A planetary reducer drives a cart's wheel through spur gears, and this is the first of them. It sits on a 32 mm shaft, 50 mm long, with a 10 mm key standing 3 mm proud, 40 mm long and starting 3 mm off the shaft's shoulder, and meshes with a 30-tooth idler of module 3 at a centre distance of 81 mm, whose teeth reach from 14 to 42 mm off the shaft's shoulder. It passes 122 N m in steady work and 245 N m at peak, in both directions and in grease; 240 a year.

The centre distance fixes the tooth count: 2 x 81 / 3 - 30 = 24 teeth.

At peak the tooth force is 245 N m / 36 mm = 6.8 kN. Over the 28 mm face that bends the teeth at roughly 240 MPa, so the gear is 42CrMo4, hobbed and then hardened on the teeth. The bore is ground afterwards, to run true with them.

A plain hub, 56 mm across and 14 mm long, fills the space between the shaft's shoulder and the mesh. It sets the gear's position and gives a place for an M6 set screw, which bears on the key and keeps the pinion from creeping outward.

The keyway is broached through the whole length. Along 39 mm of key the peak torque presses with about 130 MPa. Some 13 mm of steel remains between the keyway and the tooth roots, so the slot does not weaken the rim.

The model, in CadQuery:

```python
"""Pinion. Keyed on the reducer's shaft; a set screw bears on the key."""

import math
import cadquery as cq

MODULE = 3
BACKLASH = 0.15
PINION_ROOT_R = 1.3
PINION_TEETH = 24
GEAR_Y = 159
GEAR_W = 28
PINION_Y = 145
PINION_HUB = 56
SHAFT_D = 32
SHAFT_KEY = 10


def polar(r, angle):
    return r * math.cos(math.radians(angle)), r * math.sin(math.radians(angle))


LEAD_IN = 1


def gear(teeth, width, root_r):
    """Involute teeth, 20 degrees, with one tooth on +x."""
    pitch, pressure = MODULE * teeth / 2, math.radians(20)
    base, tip, root = pitch * math.cos(pressure), pitch + MODULE, pitch - 1.25 * MODULE
    involute = lambda a: math.tan(a) - a
    half = lambda r: math.degrees((math.pi * MODULE / 2 - BACKLASH) / (2 * pitch) + involute(pressure) - involute(math.acos(min(base / r, 1))))
    step, mid = 360 / teeth, (base + tip) / 2
    outline = cq.Workplane("XY").moveTo(*polar(root, -half(base)))
    for k in range(teeth):
        a = k * step
        outline = (
            outline.lineTo(*polar(base, a - half(base)))
            .threePointArc(polar(mid, a - half(mid)), polar(tip, a - half(tip)))
            .threePointArc(polar(tip, a), polar(tip, a + half(tip)))
            .threePointArc(polar(mid, a + half(mid)), polar(base, a + half(base)))
            .lineTo(*polar(root, a + half(base)))
            .threePointArc(polar(root, a + step / 2), polar(root, a + step - half(base)))
        )
    return (
        outline.close()
        .extrude(width)
        .edges("|Z")
        .filter(lambda e: math.hypot(e.Center().x, e.Center().y) < root + 0.01)
        .fillet(root_r)
    )


PINION_HUB_L, KEYWAY_TO = GEAR_Y - PINION_Y, SHAFT_D / 2 + 3.3

keyway = cq.Workplane("XY").box(
    KEYWAY_TO, SHAFT_KEY, PINION_HUB_L + GEAR_W, centered=(False, True, False)
)
set_screw = cq.Workplane("YZ").center(0, PINION_HUB_L / 2).circle(6 / 2).extrude(PINION_HUB)

result = (
    cq.Workplane("XY")
    .circle(PINION_HUB / 2)
    .extrude(PINION_HUB_L)
    .union(gear(PINION_TEETH, GEAR_W, PINION_ROOT_R).translate((0, 0, PINION_HUB_L)))
    .faces("<Z")
    .workplane(origin=(0, 0, 0))
    .hole(SHAFT_D)
    # A bored seat with its lead-in.
    .faces("<Z")
    .edges(cq.selectors.RadiusNthSelector(0))
    .chamfer(LEAD_IN)
    .cut(keyway)
    .cut(set_screw)
)
```
